A stepper motor moves the plate carrier of a laboratory plate washer by a rack. This part sits on the motor shaft and drives the rack. Distances run along the shaft from the motor's mounting face.

- Shaft: 5 mm, 24 mm long, with a flat 0.5 mm deep from 9 to 24 mm.
- A fixed 2 mm sheet covers the mounting face.
- Rack: acetal, module 1, pressure angle 20 degrees, 8 mm wide with its middle at 10 mm. Its pitch line runs 9 mm from the shaft axis. Its gaps are cut 0.05 mm wide.
- Total play at the rack: 0.15 mm at most.
- From 17 mm outwards a fixed deck lies 11 mm from the axis, on the rack's side.
- Motor torque up to 0.26 N m, both ways, without grease.
- 1,000 a year.

The rack fixes the teeth: a pitch radius of 9 mm at module 1 gives 18. Full motor torque puts 0.26 / 0.009 = 29 N on a tooth, and over 8 mm of width that is about 12 MPa at the root. Free-cutting brass carries this easily and runs dry on acetal.

The blank is turned and the teeth are hobbed. The hub is 15 mm across, just under the 15.5 mm root circle, so the hob runs out over it. It also passes the deck with 3.5 mm to spare.

The toothed part spans 6 to 14 mm from the motor face, exactly the rack's width, and stays 4 mm off the sheet. The hub adds 8 mm. Its M3 set screw sits at 18 mm, well onto the shaft's flat. The teeth are 0.05 mm thin, which with the rack's 0.05 mm makes 0.10 mm of play.

The part in CadQuery (millimetres):

```python
"""Pinion. Z runs along the shaft, away from the motor; z = 0 is the toothed end, 6 mm from the motor's mounting face."""

from math import acos, cos, degrees, pi, radians, sin, tan
import cadquery as cq

MODULE = 1
TEETH = 18
RACK_W = 8
HUB_D = 15

pitch_r = MODULE * TEETH / 2
base, root, tip = pitch_r * cos(radians(20)), pitch_r - 1.25 * MODULE, pitch_r + MODULE
half = lambda r: degrees((pi * MODULE - 0.1) / 4 / pitch_r + tan(radians(20)) - radians(20) - tan(acos(base / r)) + acos(base / r))
at = lambda r, angle: (r * cos(radians(angle)), r * sin(radians(angle)))

flanks = [[at(r, side * half(r)) for r in (base, pitch_r - 0.3, pitch_r, pitch_r + 0.5, tip)] for side in (-1, 1)]
tooth = (
    cq.Workplane("XY")
    .moveTo(*at(root - 1, -half(base)))
    .lineTo(*flanks[0][0])
    .spline(flanks[0][1:], includeCurrent=True)
    .lineTo(*flanks[1][-1])
    .spline(flanks[1][-2::-1], includeCurrent=True)
    .lineTo(*at(root - 1, half(base)))
    .close()
    .extrude(RACK_W)
)
teeth = (
    cq.Workplane("XY")
    .polarArray(0, 0, 360, TEETH)
    .eachpoint(lambda loc: tooth.val().moved(loc))
)

hub = cq.Workplane("XY", origin=(0, 0, RACK_W)).circle(HUB_D / 2).extrude(RACK_W)
bore = cq.Workplane("XY").circle(5 / 2).extrude(16)
screw_hole = cq.Workplane("YZ", origin=(0, 0, RACK_W + 4)).circle(3 / 2).extrude(8)

pinion = (
    cq.Workplane("XY")
    .circle(root)
    .extrude(RACK_W)
    .union(teeth)
    .union(hub)
    .cut(bore)
    .cut(screw_hole)
)

result = pinion
```
